This panel closes the left flank of a small cat toy round its wheel bearing and charging port; 200,000 a year. With the origin on the floor under the axle (x forward, y left, z up, mm), it fills a round-ended opening of radius 12.5 about x = -1 and 30 at z = 21.5, skin at y = 20.5, and runs round the tail as a strip to y = 0 (there z = 20.2 to 34.2), where half of an inverted-T plug passes (4 wide, 6 high, foot 6.4 x 1.6, underside z = 23.8). The gear cover, face at y = 16.5, offers a 2 mm peg 1.9 long at x = 13.2, z = 18, and, on the axle at z = 18, an 8.6 shoulder to y = 18 and a 5.4 bearing nose to y = 21. The wheel pulls off by hand. Its 5.8 boss, with a catch root that sweeps 7.3 across, starts at y = 21.5 and leaves 0.5 of the 3 mm shaft bare; hair must be kept off the shaft. A USB-C plug body of 12.35 x 6.5 enters at x = 32.8, z = 21.5. A rubber flap, 18.2 x 12.4 at x = 31.3 with its back at y = 17.7, has a rim behind it, 13.4 x 7.6 and 1 deep, that grips in the port, and a 5.4 wide strap with a 1.8 eye at x = 18.8.

Nothing heavy bears on this panel, but it has to line up with the bearing, the port and both shells at once. It is moulded in ABS with a 2 mm wall, and a thinner flange tucks 1.1 mm behind the shells' edges and traps it. A boss behind it presses onto the gear cover's peg with 0.04 mm of grip, so the panel needs no screw.

A collar 10 mm outside and 8 mm inside reaches out to y = 22.8. It overlaps the wheel's boss by 1.3 mm and slows hair on its way to the shaft. It does not keep all hair out: the gap inside it is 1.1 mm round the boss and 0.3 mm at the catch root. The leaflet must therefore tell the owner to pull the wheel off and clear the shaft.

The port is 13 × 7.2 mm, about 0.3 mm clear of the plug all round. The flap lies in a recess with 0.1 mm of play, and a scoop at its front end lets a fingernail in. Its strap passes through a channel behind the wall to a 1.8 mm peg. The peg ends at y = 16.7, only 0.2 mm from the gear cover, so the eye cannot slip off.

The model, in build123d:

```python
"""Left panel."""

import math
from functools import cache
from build123d import *

NOSE, TAIL = 53.5, -20.5
BELLY, WAIST, ROOF = 2.5, 21.5, 44  # the shells part at the waist
HALF_WIDTH = 20.5
NOSE_ROOT, TAIL_ROOT = 30, -1  # roof and belly are straight between these
NOSE_FULLNESS, TAIL_FULLNESS, ROOF_FULLNESS, BELLY_FULLNESS = 2.4, 3, 2.8, 4.2  # across the car
BROW_FULLNESS, RUMP_FULLNESS = 2.3, 2.5  # along the car
STATIONS = (0, 0.24, 0.47, 0.68, 0.84, 0.935, 0.98, 0.996)  # of the half width
LAPPED_WALL = 2
THIN_WALL = 1.2
LAP = 1.2
LAP_INNER = 1.05
SEAM = 0.1
PRESS = 0.04
FINE_DRAFT = 0.6
BAND_R, BAND_TAIL_Z = 12.4, 20.5  # the band narrows to a strip round the tail
FLAP_X, FLAP_L, FLAP_H, SCOOP, SCOOP_R = 31.3, 18.2, 12.4, 1.5, 4.2  # the scoop lets a nail in at the flap's front end
FLAP_FLOOR = 17.7
FLAP_BACK = 16.7
FLAP_HINGE_X = 24.4
TETHER_W = 5.4
TETHER_X = 18.8
TETHER_PEG_D = 1.8
PORT_X = 32.8
PORT_L = 13
PORT_H = 7.2
PORT_R = 1.5
PANEL_PEG_X, PANEL_PEG_D, PANEL_PEG_L, PANEL_BOSS_D = 13.2, 2, 1.9, 4.2  # each panel is pressed on a peg of its gear cover
WHEEL_R = 18
COLLAR_D, COLLAR_BORE, COLLAR_TO = 10, 8, 22.8  # slows hair on its way to the shaft
AXLE_Z = WHEEL_R
END_PLAY = 0.15
COVER_INSIDE = 15.3
BEARING_D = 5.4
BEARING_SHOULDER_D = 8.6
BEARING_SHOULDER = 18
CASE_TOP = 13
SLOT_W = 4
SLOT_H = 6
KEY_W = 6.4
KEY_H = 1.6
SLOT_Z = AXLE_Z + CASE_TOP - THIN_WALL - SLOT_H / 2
BASE = (Align.CENTER, Align.CENTER, Align.MIN)
FAR = 80  # beyond every piece


def polar(origin, distance, angle):
    return (origin[0] + distance * math.cos(math.radians(angle)), origin[1] + distance * math.sin(math.radians(angle)))


COVER_OUTSIDE = COVER_INSIDE + THIN_WALL


def bulge(share, fullness):
    """How much of its full size a superellipse keeps at that share of its other half axis."""
    return (1 - abs(share) ** fullness) ** (1 / fullness)


def hull_section(share, inset):
    """The side outline of the hull at that share of its half width."""
    nose = (NOSE - NOSE_ROOT - inset) * bulge(share, NOSE_FULLNESS)
    tail = (TAIL - TAIL_ROOT + inset) * bulge(share, TAIL_FULLNESS)
    roof = (ROOF - WAIST - inset) * bulge(share, ROOF_FULLNESS)
    belly = (BELLY - WAIST + inset) * bulge(share, BELLY_FULLNESS)

    def end(root, reach, fullness):
        for angle in range(-90, 91, 18):
            c, s = math.cos(math.radians(angle)), math.sin(math.radians(angle))
            r = (abs(c) ** fullness + abs(s) ** fullness) ** (-1 / fullness)
            yield root + reach * r * c, WAIST + (roof if s > 0 else belly) * r * abs(s)

    front, rear = list(end(NOSE_ROOT, nose, BROW_FULLNESS)), list(end(TAIL_ROOT, tail, RUMP_FULLNESS))[::-1]
    straight = [TAIL_ROOT + (NOSE_ROOT - TAIL_ROOT) * k / 6 for k in range(1, 6)]
    keel, crown = [(x, WAIST + belly) for x in straight], [(x, WAIST + roof) for x in straight[::-1]]
    points = [Vector(x, share * (HALF_WIDTH - inset), z) for x, z in (*keel[2:], *front, *crown, *rear, *keel[:2])]
    return Wire([Edge.make_spline(points, periodic=True, parameters=list(range(len(points) + 1)))])


@cache
def hull(inset=0):
    """The skin as one solid, lofted from flank to flank; with inset, the same shape that much smaller all round."""
    return Solid.make_loft([hull_section(share, inset) for share in (*(-s for s in STATIONS[:0:-1]), *STATIONS)])


def block(x0, x1, y0, y1, z0, z1):
    return Solid.make_box(x1 - x0, y1 - y0, z1 - z0, Plane((x0, y0, z0)))


@cache
def band(grow=0):
    """The grey band's outline, drawn across the car with draft toward both flanks."""
    def outline(y, more):
        r, rear, ledge = BAND_R + more, TAIL - 5, BAND_TAIL_Z - more
        step = (TAIL_ROOT - math.sqrt(r ** 2 - (WAIST - ledge) ** 2), y, ledge)
        bend = polar((TAIL_ROOT, WAIST), r, 225)
        return Wire([
            Edge.make_line((rear, y, WAIST + r), (NOSE_ROOT, y, WAIST + r)),
            Edge.make_three_point_arc((NOSE_ROOT, y, WAIST + r), (NOSE_ROOT + r, y, WAIST), (NOSE_ROOT, y, WAIST - r)),
            Edge.make_line((NOSE_ROOT, y, WAIST - r), (TAIL_ROOT, y, WAIST - r)),
            Edge.make_three_point_arc((TAIL_ROOT, y, WAIST - r), (bend[0], y, bend[1]), step),
            Edge.make_line(step, (rear, y, ledge)),
            Edge.make_line((rear, y, ledge), (rear, y, WAIST + r))])

    slope = math.tan(math.radians(FINE_DRAFT))
    return Solid.make_loft([outline(y, grow + (HALF_WIDTH - abs(y)) * slope) for y in (-FAR / 2, 0, FAR / 2)], ruled=True)


def flank(side, y):
    """A plane that looks outward from that flank (1 left, -1 right), with its origin over the axle at the waist."""
    return Plane((0, side * y, WAIST), x_dir=(1, 0, 0), z_dir=(0, side, 0))


def wand_slot(more):
    """An inverted T through the tail, so that the wand goes in one way up only."""
    floor = SLOT_Z - SLOT_H / 2 - more
    return [block(-FAR, TAIL + 5, -w / 2 - more, w / 2 + more, floor, floor + h + 2 * more) for w, h in ((SLOT_W, SLOT_H), (KEY_W, KEY_H))]


@cache
def panel(side):
    """One half of the grey band, with its flange, the wand's slot, the axle's collar and the boss that is pressed on the gear cover's peg."""
    axle = (0, side * (WAIST - AXLE_Z))
    with BuildPart() as seat:
        with BuildSketch(flank(side, BEARING_SHOULDER + END_PLAY)):
            with Locations(axle):
                Circle(BEARING_SHOULDER_D / 2)
        extrude(amount=1.2)
    with BuildPart() as half:
        add(hull() & band())
        add(hull(LAP_INNER) & band(LAP))
        add(hull(LAPPED_WALL), mode=Mode.SUBTRACT)
        add(block(-FAR, FAR, *sorted((0, side * FAR)), 0, FAR), mode=Mode.INTERSECT)
        add(seat.part)
        with Locations(flank(side, COVER_OUTSIDE) * Pos(PANEL_PEG_X, axle[1])):
            Cylinder(PANEL_BOSS_D / 2, PANEL_PEG_L + 1, align=BASE)
            Cylinder((PANEL_PEG_D - PRESS) / 2, PANEL_PEG_L + SEAM / 2, align=BASE, mode=Mode.SUBTRACT)
        with BuildSketch(flank(side, HALF_WIDTH - 1)):
            with Locations(axle):
                Circle(COLLAR_D / 2)
                Circle(COLLAR_BORE / 2, mode=Mode.SUBTRACT)
        extrude(amount=COLLAR_TO - HALF_WIDTH + 1)
        with BuildSketch(flank(side, 0)):
            with Locations(axle):
                Circle(BEARING_D / 2 + SEAM)
        extrude(amount=FAR, mode=Mode.SUBTRACT)
        add(wand_slot(SEAM / 2), mode=Mode.SUBTRACT)
    return half.part


def nail_scoop(more=0):
    """A dish at the flap's front end, down to the floor of its recess."""
    centre = FLAP_X + FLAP_L / 2 + SCOOP / 2 - SCOOP_R
    return Solid.make_cone(SCOOP_R + more, SCOOP_R + more + 2 * SCOOP, 3 * SCOOP, flank(1, FLAP_FLOOR).shift_origin((centre, FLAP_FLOOR, WAIST))) & block(centre, FAR, 0, FAR, 0, FAR)


def tether_way(more=0):
    """The channel through which the flap's strap passes behind the panel."""
    half = TETHER_W / 2 + SEAM + more
    return block(TETHER_X - half, FLAP_HINGE_X - 0.5 + more, 0, HALF_WIDTH - LAPPED_WALL - SEAM + more, WAIST - half, WAIST + half)


@cache
def make_left_panel():
    with BuildPart() as pad:
        with BuildSketch(flank(1, FLAP_BACK)):
            with Locations((FLAP_X + SCOOP / 4, 0)):
                SlotOverall(FLAP_L + 2 * THIN_WALL + SCOOP / 2, FLAP_H + 2 * THIN_WALL)
        extrude(amount=5)
        add(hull(LAP_INNER), mode=Mode.INTERSECT)
    with BuildPart() as left:
        add(panel(1))
        add(pad.part)
        with BuildSketch(flank(1, FLAP_FLOOR)):
            with Locations((FLAP_X, 0)):
                SlotOverall(FLAP_L + 2 * SEAM, FLAP_H + 2 * SEAM)
        extrude(amount=5, mode=Mode.SUBTRACT)
        add([nail_scoop(), tether_way()], mode=Mode.SUBTRACT)
        with BuildSketch(flank(1, 0)):
            with Locations((PORT_X, 0)):
                RectangleRounded(PORT_L, PORT_H, PORT_R)
        extrude(amount=FAR, mode=Mode.SUBTRACT)
        with Locations(flank(1, FLAP_BACK) * Pos(TETHER_X, 0)):  # the gear cover lies over its end, and shuts the eye in
            Cylinder(TETHER_PEG_D / 2, LAPPED_WALL, align=BASE)
    return left.part


result = make_left_panel()
```
